- Carries a toy quadcopter's camera from one side, so that it can tilt by 80 degrees. One each, 100,000 a year.
- Datum: tilt axis, z outward from the camera's middle, y up, x forward.
- Camera: side face at z 17.5; a hollow trunnion, 9.9 mm outside and 7.7 mm inside, reaches z 21. The servo's collar fills it up to z 18.
- Servo, inside the camera: 15-tooth spline, 3.9 mm across, from z 18.2 to 21, with a 1.4 mm screw into its end. The spline must stand still, and the trunnion must relieve it in a tumble.
- Plate above: underside at y 20.6, holes for 1.7 mm screws at x ±4.2, z 20.1.
- Cap over the screw: seat at z 24.3; two fingers at ±x, 2.1 mm wide, 6 mm long, barbs 19.7 mm across and 4.35 mm inside the seat.
- Loads: 2 N at z 0 in a tumble; 22 mN m from the servo.

Trunnion and spline share one axis, so a single drum can bear the first and hold the second. It is 22 mm across, from z 18 to 24.3, which leaves 0.5 mm to the camera's side.

In its inner face a 10.1 mm bore takes the trunnion with 0.1 mm of play all round. The spline fits closer and carries the camera at rest; in a tumble the trunnion takes over once that play is used up. A boss in the middle of the bore has the spline's teeth moulded in, and the screw passes through its floor. The outer side is hollow for the screw's head, with two windows where the cap's barbs catch.

A neck 14 mm wide and 4.2 mm thick rises to the plate and takes two screws in 1.3 mm pilots. The camera hangs 20 mm to one side: 2 N x 20 mm / 28 mm³ is under 2 MPa. The neck is cored between the screws.

ABS is injection moulded along the tilt axis, which forms bore and spline together. A slide makes the pilots.

The part in build123d (millimetres):

```python
"""Camera arm. The drum that the camera turns in, on its neck; z runs outward along the tilt axis."""

import math
from build123d import *

WALL = 1.0
DRAFT = 0.75
PILOT = 1.3
SMALL_CLEAR = 1.6
FINGER_W = 2.2
FINGER_T = 1.1
CATCH = 4.4
FINGER_BARB = 0.35
TILT_Z = 32
DRUM_D = 22
DRUM_IN = -18
DRUM_OUT = -24.3
NECK_W = 14
NECK_T = 4.2
ARM_SCREW_Y = 4.2
DRUM_BORE, TRUNNION_D, TRUNNION_END = 9.5, 9.9, -21
SPLINE_D = 3.9
SPLINE_TEETH = 15
HANGER_Z = 52.6
CUT = Mode.SUBTRACT


def tan(degrees):
    return math.tan(math.radians(degrees))


def polar(radius, degrees):
    return radius * math.cos(math.radians(degrees)), radius * math.sin(math.radians(degrees))


class Post(BasePartObject):
    """A drafted round, d across at the height tip and widening toward the height root."""

    def __init__(self, d, tip, root, draft=DRAFT, mode=Mode.ADD):
        high = abs(root - tip)
        base = Plane((0, 0, tip), (1, 0, 0), (0, 0, root - tip))
        make = Solid.make_cone(d / 2, d / 2 + high * tan(draft), high, base) if draft else Solid.make_cylinder(d / 2, high, base)
        super().__init__(make, mode=mode)


class Rib(BasePartObject):
    """A drafted block, x by y at the height tip and widening toward the height root."""

    def __init__(self, x, y, tip, root, draft=DRAFT, radius=0, mode=Mode.ADD):
        grow = abs(root - tip) * tan(draft)
        wide = Face.make_rect(x + 2 * grow, y + 2 * grow, Plane((0, 0, root), (1, 0, 0), (0, 0, tip - root)))
        if radius:
            wide = wide.fillet_2d(radius + grow, wide.vertices())
        way = Vector(0, 0, tip - root)
        super().__init__(Solid.extrude_taper(wide, way, draft) if draft else Solid.extrude(wide, way), mode=mode)


def finger_windows(bore, top, floor):
    """Two openings from below, on +x and -x, under whose upper edge a cap's fingers catch"""
    inner, outer, catch = bore - FINGER_T - FINGER_BARB, bore + FINGER_BARB + 0.12, top - CATCH
    with BuildPart() as pair:
        Post(2 * outer, catch, floor, 0.55)
        Post(2 * inner - 0.1, floor, catch, 0.55, mode=CUT)
        Rib(3 * outer, FINGER_W + 0.4, catch, floor, 0.55, mode=Mode.INTERSECT)
    return pair.part


def spline(play):
    """The servo's 15-tooth spline"""
    step = 360 / SPLINE_TEETH
    with BuildSketch() as outline:
        Polygon(*[polar(SPLINE_D / 2 - depth + play, (k + part) * step) for k in range(SPLINE_TEETH) for part, depth in ((-0.15, 0), (0.15, 0), (0.35, 0.2), (0.65, 0.2))], align=None)
    return outline.sketch


def arm_pilots():
    with BuildPart() as pilots:
        with BuildSketch(Plane.XZ.offset(TILT_Z - HANGER_Z - 1)):
            with Locations((-ARM_SCREW_Y, NECK_T / 2 - DRUM_IN), (ARM_SCREW_Y, NECK_T / 2 - DRUM_IN)):
                Circle(PILOT / 2)
        extrude(amount=7)
    return pilots.part


face, rim, floor, top = -DRUM_IN, -DRUM_OUT, 0.3 - TRUNNION_END, HANGER_Z - TILT_Z
with BuildPart() as arm:
    Post(DRUM_D - 0.1, rim, face)
    with Locations((0, top - 6.5)):
        Rib(NECK_W, 13 - 0.08, face + NECK_T, face, 0.55)
    Post(2 * DRUM_BORE, face + WALL, rim, 0.55, mode=CUT)
    add(finger_windows(DRUM_BORE, rim, face - 0.5), mode=CUT)
    Post(TRUNNION_D + 2.1, floor + WALL, face + WALL)
    Post(TRUNNION_D + 0.2, floor, face, 0.55, mode=CUT)  # bearing of the trunnion
    Post(TRUNNION_D + 0.2, face + 0.3, face, 35, mode=CUT)
    Post(SPLINE_D + 2.4, face + 0.3, floor)
    extrude(Pos(0, 0, face) * spline(0.01), amount=-TRUNNION_END - face, dir=(0, 0, 1), mode=CUT)
    Post(SMALL_CLEAR, face, rim, 0, mode=CUT)
    with Locations((0, top - 4)):
        Rib(4.4, 5.6, face + WALL, rim, 1, 0.6, mode=CUT)
    add(arm_pilots(), mode=CUT)

result = arm.part
```
